Road wheels of a small tracked robot are made in two halves. This is the half next to the hull. Datum: the wheel's middle plane, z = 0, positive outward, in mm.

- Complete wheel: 35 in diameter, 20 wide, with a groove 5 wide in its middle for the track's guide horns, which are 4 high.
- Outer half: flat back at z = 0, with a centring socket 6.2 in diameter and 2.4 deep. A moulding mark up to 0.5 high stands on that back, within 6 of the axis.
- Axle: fixed steel pin, 3 in diameter, headed on the outside. Its head keeps both halves on.
- The axle's carrier ends in a 7.4 mm face at z = -7.1.
- Load: up to 10 N on one wheel, at low speed, without oil.
- 360,000 a year, so every second of moulding counts.

Splitting the wheel at its middle puts half of the horn groove on each part, so neither needs a slide. I mould this half in ABS with its back hollow: a rim 1.5 to 1.8 mm thick on a 1.5 mm web. Cooling time goes with the square of thickness, so a rim of 3 mm would take about four times as long as the web and set the cycle, which 360,000 a year can't afford. At 1.8 mm the rim takes about 1.4 times as long as the web, and the hub's wall, up to 1.9 mm thick, about 1.6 times. For that the hollow is 31.8 mm wide at its mouth, and its floor beside the rim lies at z = -4, which leaves 1.5 mm behind the groove's side. The rim ends at z = -10, half of the wheel's width.

The groove is 4.6 mm deep, enough for the 4 mm horns. Its floor slopes in toward the middle.

A spigot of 6.28 mm presses into the 6.2 mm socket. It only centres the halves, as the axle's head holds them on. A 0.6 mm recess round the spigot clears the moulding mark, and the web steps back behind it to keep its thickness.

The 3.2 mm bore runs from the spigot's tip to the back of the hub, 9.2 mm in all. That length steadies the wheel on its pin. The hub stops 0.2 mm short of the carrier and is the only part that can touch it.

CAD program (CadQuery, mm):

```python
"""Inner wheel. Its spigot only centres the outer half; the axle's head keeps both on."""

import cadquery as cq

RUN_FIT = 0.2  # on the diameter of moulded bearings
PRESS_FIT = 0.08  # on the diameter, in plastic
GROOVE = 5  # between the rims, for the guide horns
WHEEL_D = 35
WHEEL_W = 20
RIM_BORE, DISH_D, DISH_FLOOR_D, DISH_Z, LEDGE_Z = 31.8, 24.6, 19, 1.5, 3.5  # the hollow leaves the rim about as thin as the web
SPIGOT_D, SPIGOT_L, HUB_BACK_Z = 6.2, 2.3, -7
GATE_RELIEF_D, GATE_RELIEF = 12, 0.6  # in the inner half, for the gate's vestige on the outer half's back
AXLE_D = 3
STUB_D = 7.4


def turned(points):
    """A revolve about z of (radius, z) points."""
    return cq.Workplane("XZ").polyline(points).close().revolve(360, (0, 0), (0, 1))


def rim_outside(way):
    """The tyre from the groove to its face, as (radius, z)."""
    r, face = WHEEL_D / 2, WHEEL_W / 2
    points = [(r - 0.4, GROOVE / 2), (r, GROOVE / 2 + 0.4), (r - 0.08, face - 0.9), (r - 0.7, face), (RIM_BORE / 2 + 0.2, face), (RIM_BORE / 2, face - 0.3), (RIM_BORE / 2 - 0.2, LEDGE_Z + 0.5)]
    return [(x, way * z) for x, z in points]


bore, spigot, tip, relief = (AXLE_D + RUN_FIT) / 2, (SPIGOT_D + PRESS_FIT) / 2, SPIGOT_L, GATE_RELIEF_D / 2
wheel = turned([
    (bore, tip), (spigot - 0.3, tip), (spigot, tip - 0.3), (spigot, -GATE_RELIEF), (relief, -GATE_RELIEF), (relief + GATE_RELIEF, 0),
    (DISH_FLOOR_D / 2 + 0.6, 0), (DISH_D / 2 + 0.6, -GROOVE / 2), *rim_outside(-1), (DISH_D / 2 - 0.2, -LEDGE_Z - 0.5), (DISH_FLOOR_D / 2, -DISH_Z),
    (relief + 2 * GATE_RELIEF, -DISH_Z), (relief + GATE_RELIEF, -DISH_Z - GATE_RELIEF), (STUB_D / 2 - 0.2, -DISH_Z - GATE_RELIEF),
    (STUB_D / 2 - 0.3, HUB_BACK_Z + 0.1), (bore + 0.3, HUB_BACK_Z + 0.1), (bore, HUB_BACK_Z + 0.4),
])

result = wheel
```
